This top cover of a quadcopter keeps light rain off the electronics and must let satellite signals through. Take the hull's flat rim as z = 0, with x across and y aft from the centre, in mm: the rim's corners, rounded by 8, are (±54, ±152), (±77, ±115), (±118, ±73) and (±103, 0), its gasket is squeezed to 1.3, and six M3 posts, 8 high, stand at (±61, ±128) and (±94, 0). A separate hexagonal lid goes on top, in a plane that slopes 5° down to the nose; from its centre at (0, -9, 33.5) its corners are (0, ±88) and (±70, ±44), with M3 screws from inside at (±60, ±36); cables in the middle rise to 37, into the lid, and a receiver 38 square and 15 high sits at y = -98. We need 100 a year.

At 100 a year a mould for a shell this size would not pay, so I print it in PA12 and paint it. Nylon also lets the satellite signal pass, which metal or carbon would block.

The wall is about 2 mm. It rises from the hull's outline, leans in to a crown and ends at the lid's sloping plane. Under the lid I leave a flat seat 3 mm thick and 13.5 mm wide, open in the middle, because the cables need the lid's height. The seat stops 1.5 mm inside the lid's edge, so the lid overhangs it and sheds water. A bead of silicone sealant between the two closes the joint.

Six wells, 10 mm across, reach down to the posts. Each has a 2.5 mm floor under its screw head, and the 6.6 mm bore above takes the head and the key. Rain gathers in the wells, so the screws must be self-sealing ones, with an O-ring under the head. The sides carry two shallow scoops over the waist.

The part in CadQuery (millimetres):

```python
"""Canopy. z = 0 lies on the axes of the quadcopter's arms, 20 below the hull's rim, which is at SEAM."""

import cadquery as cq

CLEAR = {2: 2.4, 2.5: 2.9, 3: 3.4, 4: 4.5}
PLATE_T, PLATE_GAP = 2.5, 35  # the frame's two plates in the hull: thickness, and gap between them; the upper one's top is level with the rim
DECK = PLATE_GAP / 2  # inner faces of the plates, above and below the arm axes
SEAM = DECK + PLATE_T
PLAN = [(54, -152), (77, -115), (118, -73), (103, 0), (118, 73), (77, 115), (54, 152)]
PLAN_R = 8
CORNER_SCREWS = [(x, y) for x in (-61, 61) for y in (-128, 128)]
WAIST_SCREWS = [(-94, 0), (94, 0)]
BOSS_D = 10
HEAD_ROOM = 6.6
GASKET_SHUT = 1.3
CANOPY_WALL, RIM_TOP = 2, 33
CROWN_PLAN, CROWN_Z, CROWN_TILT = [(43, -128), (63, -101), (96, -64), (90, -3), (96, 60), (63, 98), (43, 124)], 44, 2
TOP_PLAN = [(12, -80), (36, -64), (62, -42), (61, 0), (62, 42), (36, 64), (12, 80)]
LID_Y, LID_Z, LID_TILT = -9, 53.5, 5
LID_HALF = [(70, -44), (70, 44)]
LID_TIP, LID_R, LID_FLANGE = 88, 4, 15
LID_SCREWS = [(x, y) for x in (-60, 60) for y in (-36, 36)]
SCOOP = [(124, -80), (90, -52), (74, 0), (80, 46), (124, 76)]
SCOOP_X, SCOOP_Z, SCOOP_SLOPE, SCOOP_DRAFT = 104, 34, 14, 9
CANOPY_POST, CANOPY_SEAT = 8, 2.5


def mirrored(half):
    return [*half, *((-x, y) for x, y in reversed(half))]


def outline(corners, radius, inset, plane):
    """A wire through anticlockwise corners, set in from them and rounded."""
    points = [cq.Vector(*c) for c in corners]
    inward = [cq.Vector(0, 0, 1).cross((b - a).normalized()) for a, b in zip(points, points[1:] + points[:1])]
    points = [p + (m + n) * (inset / (1 + m.dot(n))) for p, m, n in zip(points, inward[-1:] + inward, inward)]
    face = cq.Face.makeFromWires(cq.Wire.makePolygon(points, close=True))
    return face.fillet2D(radius, face.Vertices()).outerWire().moved(plane)


def level(z):
    return cq.Location((0, 0, z))


LID_PLANE = cq.Location((0, LID_Y, LID_Z), (LID_TILT, 0, 0))
LID_CORNERS = [(0, -LID_TIP), *LID_HALF, (0, LID_TIP), *((-x, y) for x, y in reversed(LID_HALF))]


def canopy_body(wall):
    """The canopy's outside, or with a wall the room in it."""
    rim = [outline(mirrored(PLAN), PLAN_R - wall, inset + wall, level(z)) for inset, z in ((0, SEAM + GASKET_SHUT - wall), (1, RIM_TOP - wall * 0.8))]
    crown = outline(mirrored(CROWN_PLAN), 24, wall / 2, cq.Location((0, 0, CROWN_Z - wall), (CROWN_TILT, 0, 0)))
    top = outline(mirrored(TOP_PLAN), 24, 0, LID_PLANE * level(-wall))
    body = cq.Workplane(obj=cq.Solid.makeLoft(rim)).union(cq.Solid.makeLoft([rim[1], crown, top]))
    above_rim = cq.Workplane(origin=(0, 0, RIM_TOP + 0.4 - wall)).box(500, 500, 100, centered=(True, True, False))
    for side in (1, -1):  # scoops over the waist
        floor = cq.Location((side * SCOOP_X, 0, SCOOP_Z - wall), (0, side * SCOOP_SLOPE, 0))
        sections = []
        for rise, spread in ((0, wall / 2), (3 * SCOOP_DRAFT, 3 * SCOOP_DRAFT + wall / 2)):
            edge = cq.Edge.makeSpline([cq.Vector(side * (x - SCOOP_X - spread), y * (1 + spread / 150)) for x, y in SCOOP])
            start, end, across = edge.startPoint(), edge.endPoint(), cq.Vector(side * 60, 0)
            out = cq.Wire.makePolygon([end, end + across, start + across, start])
            sections.append(cq.Wire.assembleEdges([edge, *out.Edges()]).moved(floor * level(rise)))
        scoop = cq.Workplane(obj=cq.Solid.makeLoft(sections)).intersect(above_rim)
        body = body.cut(scoop)
    return body


seat, outside = SEAM + CANOPY_POST, canopy_body(0)
screws = CORNER_SCREWS + WAIST_SCREWS
canopy = outside.cut(canopy_body(CANOPY_WALL))

# Screw wells
wells = (
    cq.Workplane(origin=(0, 0, seat))
    .pushPoints(screws)
    .circle(BOSS_D / 2)
    .extrude(20)
    .intersect(canopy_body(CANOPY_WALL / 2))
)
screw_holes = cq.Workplane(origin=(0, 0, seat)).pushPoints(screws).circle(CLEAR[3] / 2).extrude(CANOPY_SEAT)
head_holes = cq.Workplane(origin=(0, 0, seat + CANOPY_SEAT)).pushPoints(screws).circle(HEAD_ROOM / 2).extrude(20)
canopy = canopy.union(wells).cut(screw_holes).cut(head_holes)

# Seat for the lid, open under it
lid = cq.Workplane(cq.Plane(LID_PLANE))
lid_seat = lid.newObject([outline(LID_CORNERS, LID_R, 1.5, LID_PLANE)]).toPending().extrude(-3)
opening = lid.newObject([outline(LID_CORNERS, LID_R, LID_FLANGE, LID_PLANE)]).toPending().extrude(6, both=True)
lid_holes = lid.pushPoints(LID_SCREWS).circle(CLEAR[3] / 2).extrude(-3)
lid_room = lid.workplane(offset=-3).pushPoints(LID_SCREWS).circle(3).extrude(-4)
canopy = canopy.union(lid_seat).cut(opening).cut(lid_holes).cut(lid_room)

result = canopy
```
